- Seals a painted cast cover to the flat rim of a robot's forearm against hosing and 1 m of water. Two rims alike in each robot: 8,000 pieces a year.
- Datum: wrist axis, X forward along the forearm. The cover's outline joins these arcs by tangents: R34.5 about (0, 0); R32 about (-180, ±11); shallow flanks of R200 about (-108, ±156), each bulging across the centreline to 44 mm on the far side.
- The forearm's rim is at least 4 mm wide inside that outline, except round the nose on the robot's left. There a pocket for the wrist's reducer, 62.6 mm across about the wrist axis, leaves 3.2 mm. It widens to 9 mm round bosses at the screws.
- The cover stands on five round feet, 5.6 mm across and 1 mm high, at (-206.5, 0), (-137.5, ±38) and (-45, ±33.5). A screw passes through each, and water can follow it.
- The cover comes off for service, and must seal again.

The feet fix the gap at 1 mm. Closed-cell foam 1.5 mm thick is squeezed by a third there, enough to follow paint and cast edges under light screws, and it takes up no water.

The ring starts 0.2 mm inside the cover's edge, so that it doesn't show, and is 3 mm wide, which keeps it on the rim: 0.8 mm short of the inner edge where the rim is 4 mm wide, and just up to that edge at the left nose, where it is 3.2 mm. At each screw it widens inward and surrounds the foot, with a 6 mm hole for it. Water that comes down a screw therefore still meets foam before it reaches the inside. This is the narrowest place: the 9 mm boss leaves only 1.5 mm of squeezed foam round the hole.

The piece is flat, with one outline, one opening and five holes, so a steel-rule die cuts it from sheet in one stroke.

CAD program (FreeCAD, mm):

```python
"""Forearm gasket. The wrist axis, the brief's datum, is at X = 340, Y = 0."""

import math
import FreeCAD as App
import Part
from FreeCAD import Vector

FOREARM_LENGTH = 340
FOAM = 1.5
CHEEK_OUTLINE = [(160, -11, 32), (232, 156, 200), (FOREARM_LENGTH, 0, 34.5), (232, -156, 200), (160, 11, 32)]
COVER_FOOT = {3: 5.6, 4: 7}  # under each seat, by screw size
CHEEK_SCREWS = [(133.5, 0, 180), (202.5, -38, 270), (295, -33.5, 275), (295, 33.5, 85), (202.5, 38, 90)]


def spots(screws):
    return [Vector(x, y, 0) for x, y, _ in screws]


def band(circles, inset=0):
    """The closed outline of tangents and arcs that runs anticlockwise round circles (x, y, radius)."""
    rings = [(Vector(x, y, 0), r - inset) for x, y, r in circles]
    spans = []
    for (a, ra), (b, rb) in zip(rings, rings[1:] + rings[:1]):
        turn = math.atan2((b - a).y, (b - a).x) - math.acos((ra - rb) / (b - a).Length)
        out = Vector(math.cos(turn), math.sin(turn), 0)
        spans.append((a + out * ra, b + out * rb, turn))
    edges = []
    for (b, rb), (start, end, turn), (onward, _, next_turn) in zip(
        rings[1:] + rings[:1], spans, spans[1:] + spans[:1]
    ):
        middle = turn + (next_turn - turn) % (2 * math.pi) / 2
        through = b + Vector(math.cos(middle), math.sin(middle), 0) * rb
        edges += [Part.LineSegment(start, end).toShape(), Part.Arc(end, through, onward).toShape()]
    return Part.Wire(edges)


def ears(screws, d, length=10):
    """Round-ended tongues that run outward from a cover's screws."""
    tongues = []
    for x, y, way in screws:
        tongue = Part.Face(band([(0, 0, d / 2), (length, 0, d / 2)]))
        tongue.Placement = App.Placement(Vector(x, y, 0), App.Rotation(Vector(0, 0, 1), way))
        tongues.append(tongue)
    return tongues


def inside_rim(outline, screws, boss):
    """The face within a rim that has a boss at each screw."""
    return Part.Face(outline).cut(ears(screws, boss)).Faces[0]


outline = band(CHEEK_OUTLINE, 0.2)
opening = band(CHEEK_OUTLINE, 3.2)
screws = CHEEK_SCREWS
size = 3

part = Part.Face(outline).extrude(Vector(0, 0, FOAM))
part = part.cut(inside_rim(opening, screws, COVER_FOOT[size] + 5.5).extrude(Vector(0, 0, FOAM)))
part = part.cut([Part.makeCylinder(COVER_FOOT[size] / 2 + 0.2, FOAM, spot) for spot in spots(screws)])

result = part
Part.show(result)
```
